A satellite's honeycomb walls, with a 9 mm core of 4.76 mm cells between two 0.5 mm skins, are held to its frame by M4 cap screws with 7 mm heads, and each screw needs a hard point through the wall so that its clamping force of up to 3 kN doesn't crush the core. The screw's axis stands square to the wall, as near as 7.5 mm to the wall's edge, and the hard point must also pass launch loads into the core. It works in vacuum, and 768 are needed a year.

The screw's force has to cross the wall without the core, so I make a solid spool exactly as long as the core is thick, 9 mm. Both skins then lie on its ends.

It is turned from 6061 bar in one chucking, tumbled and anodised. The 4.5 mm bore clears the M4 screw. The ends are 12 mm across, wider than the 7 mm head, and leave 1.5 mm to the wall's edge at the tightest place.

Between two 2 mm flanges the waist is 8 mm across. Potting compound fills this 5 mm long groove and ties the spool to the surrounding cells, so a pull on the wall has to shear the potting and not just peel a bond. The waist has 34 mm² of metal: 3,000 / 34 = 88 MPa, well under the yield of 6061-T6.

CAD program (build123d, mm):

```python
"""Through insert."""

from functools import cache
from build123d import *

CLEAR = {2.5: 2.9, 3: 3.4, 4: 4.5, 5: 5.5, 6: 6.6, 10: 11, 12: 13.5}
CORE_T = 9
INSERT_D = 12


def half_section(*points):
    """Half the section of a round piece, from (radius, z) or (radius, z, chamfer)."""
    outline = []
    for k, (r, z, *cut) in enumerate(points):
        here = Vector(r, z)
        sides = [Vector(*points[(k + step) % len(points)][:2]) for step in (-1, 1)]
        outline += [here + (side - here).normalized() * cut[0] for side in sides] if cut else [here]
    with BuildSketch(Plane.XZ) as section:
        with BuildLine():
            Polyline(*outline, close=True)
        make_face()
    return section.sketch


@cache
def make_insert(bore):  # a spool: the potting fills its waist
    r, waist = INSERT_D / 2, 4
    with BuildPart() as insert:
        revolve(half_section((bore / 2, 0), (r, 0), (r, 2), (waist, 2), (waist, CORE_T - 2), (r, CORE_T - 2), (r, CORE_T), (bore / 2, CORE_T)), Axis.Z)
    return insert.part


result = make_insert(CLEAR[4])
```
